A robot joint has a hollow motor shaft that spins at up to 3,800 rpm, with the arm's wires running through its middle. This part turns slowly with the joint's output, keeps wires and shaft apart, and carries the output's angle to a sensor at the back. Distances run from the front face of the output flange's web.
- Flange: bore Ø20, from 0 to 6; the part is fixed here.
- Motor shaft: bore Ø23, from 6.7 to 116.
- Ball bearing 20 × 27 × 4, from 117.5 to 121.5; the part must be free to slide in it.
- Magnetic ring for the sensor: bore Ø20, from 121.5 to 127.5, with a set screw.
- Each end takes a plastic sleeve with a snap bead, Ø18.8, lying 13.8 to 16 mm deep; its shank is Ø17.8.
- Three per arm, 900 a year.

Wires need all the bore they can get and the shaft leaves 23 mm, so this is a thin tube: Ø22 outside, Ø18 inside, 127.5 long. That leaves 0.5 mm to the spinning shaft all round. I use drawn 304 tube and turn only the ends. Stainless needs no coating, which would upset the fits, and is stiff enough at a 2 mm wall.

The front end is Ø19.96 for 6 mm and is bonded into the flange, with its shoulder against the web. The back end is Ø19.98, a sliding fit in the bearing and the magnetic ring. Its shoulder stops 0.8 mm short of the bearing, so the tube is never squeezed between flange and bearing.

A groove of Ø19 inside each end catches the sleeve's bead. Both grooves lie under the full Ø22, where 1.5 mm of wall remains. In the turned-down ends only 0.5 would be left.

CAD program (FreeCAD, mm):

```python
"""Large output tube. The front face of the flange's web lies at z = -68.5; z runs toward the sensor."""

import FreeCAD as App
import Part
from FreeCAD import Vector

BOND_GAP = 0.04
LEAD, EDGE = 0.5, 0.3  # chamfers
SLIP = 0.02
JOINT_SIZES = dict(
    ring_w=(3.5, 3), band_w=(9, 6),
    out=(81, 58),
    # strain wave gear with crossed roller bearing
    gear_l=(34, 26.5),
    web=(6, 4.5),
    # motor
    carrier_t=(5, 4), stack=(23, 12), winding=(5.5, 4),
    plate_spigot=(8, 7), plate_lip=(2, 1.5),
    # brake, encoders, tube and board
    tube_d=(22, 18), tube_bore=(18, 15), tube_bearing=(("6704", 20, 27, 4), ("6703", 17, 23, 4)),
    lower_pillar=(25, 19),
)
BEARING_FLOAT = 0.8
BRACKET_T = 5
TRACK_T = 1.5
AIR_GAP = 0.5
HEAD_H = 4
SLEEVE_L = 16
SLEEVE_BEAD = 0.4
BEAD_L = 2.2


class JointSize:
    """One column of JOINT_SIZES, and the heights that follow from it."""

    def __init__(j, column):
        size = {name: pair[column] for name, pair in JOINT_SIZES.items()}
        j.tube_d, j.tube_bore, j.tube_bearing = size["tube_d"], size["tube_bore"], size["tube_bearing"]
        j.socket_l = size["ring_w"] + size["band_w"]
        j.nose_z = j.socket_l - size["out"]
        j.spline_z = j.nose_z + size["web"]
        j.carrier_z = j.spline_z + size["gear_l"]
        j.shoulder_z = j.carrier_z + size["carrier_t"]
        j.floor_z = j.shoulder_z - 0.5
        j.stack_z = j.floor_z + 1.5 + size["winding"]
        j.rear_z = j.stack_z + size["stack"] + size["winding"] + 1.5
        j.lip_z = j.rear_z + size["plate_spigot"]
        j.brake_z = j.lip_z + size["plate_lip"]
        j.bracket_z = j.brake_z + size["lower_pillar"]
        j.bracket_top = j.bracket_z + BRACKET_T
        j.tube_top = j.bracket_top + HEAD_H + AIR_GAP + TRACK_T


LARGE = JointSize(0)


def broken(corners):
    """Corners (diameter, z) or (diameter, z, chamfer) as points in the XZ plane."""
    points = [Vector(c[0] / 2, 0, c[1]) for c in corners]
    out = []
    for k, (p, corner) in enumerate(zip(points, corners)):
        beside = (points[k - 1], points[(k + 1) % len(points)])
        out += [p + (q - p).normalize() * corner[2] for q in beside] if len(corner) > 2 else [p]
    return out


def turned(corners):
    """Revolves a profile about the z axis."""
    points = broken(corners)
    profile = Part.Face(Part.makePolygon(points + points[:1]))
    return profile.revolve(Vector(0, 0, 0), Vector(0, 0, 1), 360)


def tube_profile(j):
    d, seat = j.tube_bearing[1], j.bracket_top - j.tube_bearing[3] - BEARING_FLOAT
    return [(j.tube_bore, j.nose_z, LEAD), (d - BOND_GAP, j.nose_z, EDGE), (d - BOND_GAP, j.spline_z), (j.tube_d, j.spline_z), (j.tube_d, seat), (d - SLIP, seat),
            (d - SLIP, j.tube_top, EDGE), (j.tube_bore, j.tube_top, LEAD)]


def bead_grooves(j):
    """Diameter, from and to: for the sleeve in each end of the tube."""
    d, near, far = j.tube_bore + 2 * SLEEVE_BEAD + 0.2, SLEEVE_L - BEAD_L - 0.1, SLEEVE_L + 0.2
    return (d, j.nose_z + near, j.nose_z + far), (d, j.tube_top - far, j.tube_top - near)


j = LARGE

part = turned(tube_profile(j))
for d, z0, z1 in bead_grooves(j):
    part = part.cut(Part.makeCylinder(d / 2, z1 - z0, Vector(0, 0, z0)))

result = part
Part.show(result)
```
